A small suction fan needs its rotor. It must hold about 2.5 kPa at 23,000 rpm with 8 mN m from the motor, turning clockwise seen from the motor's side, in damp air.

Take the end of the motor's shaft as zero, with z toward the motor. The shaft is 4 mm thick and knurled. A flat front ring, 1.2 thick and 56 outside with a 24 eye, will be welded to the rotor's open side. Its inner face lies at z -1.5, and it will get grooves 0.3 deep to suit your blades. The housing's side wall comes as near as radius 30. Its roof is at z 6.7, with a round recess of radius 18.7 in the middle that goes up to z 9.5. The motor is screwed on from inside this recess, and its four screw heads, between radius 6.7 and 12.3, hang down to z 7.1. Only then does the rotor go on, through the housing's open front.

The finished rotor must be balanced to G6.3. Volume: 50,000 a year.

At 56 mm across, the rim runs at π x 0.056 x 23,000/60 = 67 m/s. Ideal pressure is 1.2 x 67² = 5.4 kPa, so 2.5 kPa is within reach of backward-curved blades. The hoop stress of a thin ring at that speed is about 1,360 x 67² = 6 MPa, small for glass-filled nylon.

Nine blades, 1.1 thick, run from about radius 13 to 27 and trail by 56°. They stand on a 1.2 back plate that clears the roof by 1 mm, and their ends enter the front ring's grooves by 0.3.

The 3.92 bore is pressed on the knurled shaft until its floor meets the shaft's end, which sets the height without a gauge. A cone below leads the air outward.

The mould feeds the middle of that nose, so the part fills evenly and no weld line crosses a blade. A ring on the back, 1.2 wide and 2 high, sits in the housing's recess. The housing hides it once the rotor is pressed on, so it must be trimmed before that, with the welded rotor on an arbor.

The ring alone doesn't secure G6.3. At 23,000 rpm, or 2,409 rad/s, the centre of mass may lie only 6.3/2,409 = 0.0026 mm off the axis, and the press fit can shift the rotor by more. The last trim must therefore be made on the motor, through the housing's open front: dimples 3 wide and at most 0.5 deep in the front ring's outer face, between the blades. Each takes away up to 5 mg.

CAD program (FreeCAD, mm):

```python
"""Impeller. The end of the motor's shaft, the brief's zero, is at z 32 here; it stops on the floor of the bore. The ring on the back is trimmed before the welded rotor is pressed on, and the front ring after, to G6.3."""

import math
import FreeCAD as App
import Part
from FreeCAD import Vector


def polar(r, angle):
    return Vector(r * math.cos(math.radians(angle)), r * math.sin(math.radians(angle)), 0)


IMPELLER_R, EYE_R, BLADES, BLADE_T = 28, 12, 9, 1.1
BLADE_Z = 30.5
BACK_Z = 36.5
PLATE_T = 1.2
DOME_Z = 41.5
NOSE_Z, FAN_SHAFT_Z, BALANCE_RING = 30.2, 32, (16, 17.2, 2)  # the ring's bore, outside radius and height
FAN_SHAFT_D = 4


def turned(points):
    """Revolves a section of (radius, height) points about Z."""
    section = [Vector(r, 0, z) for r, z in points]
    return Part.Face(Part.makePolygon(section + section[:1])).revolve(Vector(0, 0, 0), Vector(0, 0, 1), 360)


def blade(z0, z1, draft):
    """A curved blade with round ends, from z0 to z1; it narrows toward z1."""
    start, end = polar(EYE_R + 1.6, 0), polar(IMPELLER_R - 1.4, 56)
    arc = Part.Arc(start, polar(20, 32), end).toShape()
    centre = arc.Curve.Center
    sweep = math.degrees(arc.Length / arc.Curve.Radius)
    root = BLADE_T / 2
    tip = root - abs(z1 - z0) * math.tan(math.radians(draft))

    def section(p, inner_root, inner_tip):
        out = (p - centre).normalize()
        points = [p + out * r + Vector(0, 0, z)
                  for r, z in ((inner_root, z0), (root, z0), (tip, z1), (inner_tip, z1))]
        return Part.Face(Part.makePolygon(points + points[:1]))

    web = section(start, -root, -tip).revolve(centre, Vector(0, 0, 1), sweep)
    inner_end = section(start, 0, 0).revolve(start, Vector(0, 0, -1), 180)
    outer_end = section(end, 0, 0).revolve(end, Vector(0, 0, 1), 180)
    return web.multiFuse([inner_end, outer_end]).removeSplitter()


back, (inner, outer, rise) = BACK_Z + PLATE_T, BALANCE_RING
bore = (FAN_SHAFT_D - 0.08) / 2
# The bore has a 0.3 chamfer at its mouth
body = turned([(0, NOSE_Z), (2.4, NOSE_Z), (3.6, FAN_SHAFT_Z), (4.1, BACK_Z - 1), (5.5, BACK_Z), (IMPELLER_R, BACK_Z), (IMPELLER_R, back), (outer, back), (outer - 0.05, back + rise),
               (inner + 0.05, back + rise), (inner, back), (4.1, back), (4, DOME_Z - 1),
               (bore + 0.3, DOME_Z - 1), (bore, DOME_Z - 1.3), (bore, FAN_SHAFT_Z), (0, FAN_SHAFT_Z)])

first = blade(BACK_Z, BLADE_Z - 0.3, 0.6)
blades = [first.rotated(Vector(0, 0, 0), Vector(0, 0, 1), i * 360 / BLADES) for i in range(BLADES)]

result = body.multiFuse(blades).removeSplitter()
Part.show(result)
```
